Each upper arm of a toy robot is closed from two halves, front and back, and their joint runs down the outer side where everyone sees it. We want a dark trim piece over it. It should need no tool or screw of its own and must not come loose in a child's hands.

Datum: the shoulder's lift axis for heights, the upright swing axis for distances outward, in mm. The arm's side is at 52.3 out from -5 to -27, and curves in to 49 at +8 and to 47.5 at -39.7. From the joint toward front and back it also falls in, by 0.4 at 8 and by 0.7 at 8.8. Its wall is 1.6 thick. A slot centred at -16.5, 12.2 long and 3.6 wide, is split lengthwise by the joint, so it is open while the halves are apart. Behind it the arm is free in to 48.7 out, 1.9 to either side of the joint. Two per robot, 120,000 a year.

Because the slot opens with the arm, the halves themselves can hold the trim. I give it a lug, 12 mm long and 3.4 mm thick, that lies in the slot and widens to 17 mm behind the wall. Once the arm is closed, the panel can't come out unless something breaks, and no clip has to flex. With plain sides it rattles, though: the lug has 0.4 mm of play through the wall and 0.2 mm across the slot, so the panel can rock. I therefore give each broad side two pointed crush ribs, one near each end and 0.14 mm high. That is 0.04 mm more than the gap on that side, so the halves pinch them as they close. Their grip also keeps the lug from rattling in the wall, though a hard pull can still shift it by the 0.4 mm.

The visible part is an oval, 35 by 17.6 mm, long enough to cover the middle of the joint. Along the joint its back follows the arm's curve with 0.15 mm of play. Across the arm it can't follow, or it would lock in the mould, so the gap grows to 1.0 mm at the long edges. A fingernail gets in there, and it is the lug that must hold. The front stands 3.2 mm proud of the arm's side and has a bevel along its long edges. The bevel misses both ends: if the front falls off only close to them, they stand up as steps, 2.9 mm above the arm at the top and 3.5 mm at the bottom, and fingers catch on them. So the front starts to slope less than 4 mm from its middle, and comes down to 1.5 mm above the arm at both ends.

It is moulded in ABS. The mould parts along the panel's middle, in line with the arm's joint; both faces and the lug then come free without a slide. At about 3 mm, and 1.3 mm at its ends, the panel can be solid, but a solid lug, 3.4 mm thick, would leave a sink mark on the front. So the lug has a pocket in each broad side, 9 mm long and 0.8 mm deep, from the panel to the lug's inner end. That leaves a web of 1.8 mm, about 60% of the panel's thickness. In the slot the lug keeps 26 of its 41 mm² of section, and its shoulders behind the wall stay whole.

The part in FreeCAD (millimetres):

```python
"""Arm panel. Lies over the upper arm's seam, whose two shells close on its lug.
X runs outward from the swing axis and Y up from the lift axis; the seam is at Z = 0."""

import math
import FreeCAD as App
import Part
from FreeCAD import Vector

WALL = 1.6
UPPER_ARM = 51.5
ARM_END, ARM_SIDE = 11.8 - UPPER_ARM, 52.3  # the arm's lower end and outer side
UPPER = [(49, 8, 0), (ARM_SIDE, -5, 40), (ARM_SIDE, -27, 30), (47.5, ARM_END, 0)]  # the arm's outer side at the seam
ARM_PANEL = (-16.5, 17.5, 8.8)


def around(corners):
    """Each corner with the one before and the one after it."""
    return zip(corners[-1:] + corners[:-1], corners, corners[1:] + corners[:1])


def legs(before, corner, after):
    """The two sides that leave a corner, and the tangent of half the angle between them."""
    u, v = (Vector(q[0] - corner[0], q[1] - corner[1], 0) for q in (before, after))
    return u, v, math.tan(u.getAngle(v) / 2)


def fitted(corners):
    """The outline with each radius cut down to what its sides have room for."""
    want = [c[2] / legs(b, c, a)[2] for b, c, a in around(corners)]
    result = []
    for (before, corner, after), (wb, w, wa) in zip(around(corners), around(want)):
        u, v, _ = legs(before, corner, after)
        share = min(1, 0.97 * u.Length / (w + wb or 1), 0.97 * v.Length / (w + wa or 1))
        result.append((corner[0], corner[1], corner[2] * share))
    return result


def inward(corners):
    """For each side, the direction into the outline."""
    turn = math.copysign(1, sum(c[0] * a[1] - a[0] * c[1] for _, c, a in around(corners)))
    return [Vector(c[1] - a[1], a[0] - c[0], 0).normalize() * turn for _, c, a in around(corners)]


def inset(corners, by):
    """The outline moved inward by one distance."""
    ways, out = inward(corners), []
    for k, (x, y, r) in enumerate(fitted(corners)):
        m, n = ways[k - 1], ways[k]
        move = (m + n) * (by / (1 + m.dot(n)))
        hollow = legs(corners[k - 1], corners[k], corners[(k + 1) % len(corners)])[1].dot(m) < 0
        out.append((x + move.x, y + move.y, r and max(r + by * (1 if hollow else -1), 0.3)))
    return out


def outline(corners, level=0):
    """The closed wire through the corners, rounded."""
    turns = []
    for before, corner, after in around(fitted(corners)):
        u, v, tangent = legs(before, corner, after)
        u.normalize()
        v.normalize()
        p, r = Vector(corner[0], corner[1], level), corner[2]
        middle_way = (u + v).normalize()
        turns.append([p + u * (r / tangent), p + middle_way * (r * math.hypot(1, 1 / tangent) - r), p + v * (r / tangent)])
    edges = []
    for corner, (_, turn, following) in zip(corners, around(turns)):
        if corner[2]:
            edges.append(Part.Arc(*turn).toShape())
        edges.append(Part.makeLine(turn[2], following[0]))
    return Part.Wire(edges)


def box(x0, x1, y0, y1, r=0):
    return [(x0, y0, r), (x1, y0, r), (x1, y1, r), (x0, y1, r)]


def oval(a, b):
    """An oval as a rounded polygon."""
    angles = [math.radians(15 + 30 * k) for k in range(12)]
    return [(1.04 * a * math.cos(t), 1.04 * b * math.sin(t), 99) for t in angles]


def prism(corners, root, tip, draft=1.0):
    """The outline at height root, drawn to height tip and narrowing by the draft."""
    narrowed = inset(corners, abs(tip - root) * math.tan(math.radians(draft)))
    return Part.makeLoft([outline(corners, root), outline(narrowed, tip)], True, True)


def mound(corners, levels):
    """A faceted body that rises from Z = 0 through its levels, each a height and an inset from the one below."""
    wires = [outline(corners)]
    for level, by in levels:
        corners = inset(corners, by)
        wires.append(outline(corners, level))
    return Part.makeLoft(wires, True, True)


def both_ways(corners, up, down, draft=1.0):
    """An outline that narrows above and below the parting at Z = 0."""
    return prism(corners, 0, up, draft).fuse(prism(corners, 0, -down, draft)).removeSplitter()


middle, long, wide = ARM_PANEL
bed = [(x + 0.15, y, r) for x, y, r in UPPER]
crown = [(ARM_SIDE - 3.3, ARM_END, 0), (ARM_SIDE + 3.2, middle - 6, 15), (ARM_SIDE + 3.2, middle + 6, 15), (ARM_SIDE - 2, 8, 0)]  # 1.5 above the arm at the oval's ends
face = App.Placement(Vector(ARM_SIDE - 3, middle, 0), App.Rotation(Vector(1, 1, 1), 120))  # X along Y, Z along X
inner = ARM_SIDE - WALL - 0.25
lug = [(ARM_SIDE + 1, middle + 6, 0), (inner, middle + 6, 0), (inner, middle + 8.5, 0), (inner - 1.5, middle + 8.5, 0)]
# The pockets leave a web of 1.8, so that the front doesn't sink; the crush ribs stand 0.04 into each half of the arm
pockets = [prism(box(inner - 3, ARM_SIDE + 2, middle - 4.5, middle + 4.5), 1.8 * s, 0.9 * s) for s in (1, -1)]
ribs = [prism(box(inner, ARM_SIDE + 0.8, y - 0.3, y + 0.3), 1.6 * s, 1.84 * s, 45) for y in (middle - 5.25, middle + 5.25) for s in (1, -1)]

panel = both_ways(bed + crown, 10, 10)
panel = panel.common(mound(oval(long, wide), [(4.4, 0.1), (7, 2.2)]).transformed(face.toMatrix()))
panel = panel.fuse(both_ways(lug + [(x, 2 * middle - y, r) for x, y, r in lug[::-1]], 1.7, 1.7).cut(pockets))
panel = panel.multiFuse(ribs).removeSplitter()

result = panel
Part.show(result)
```
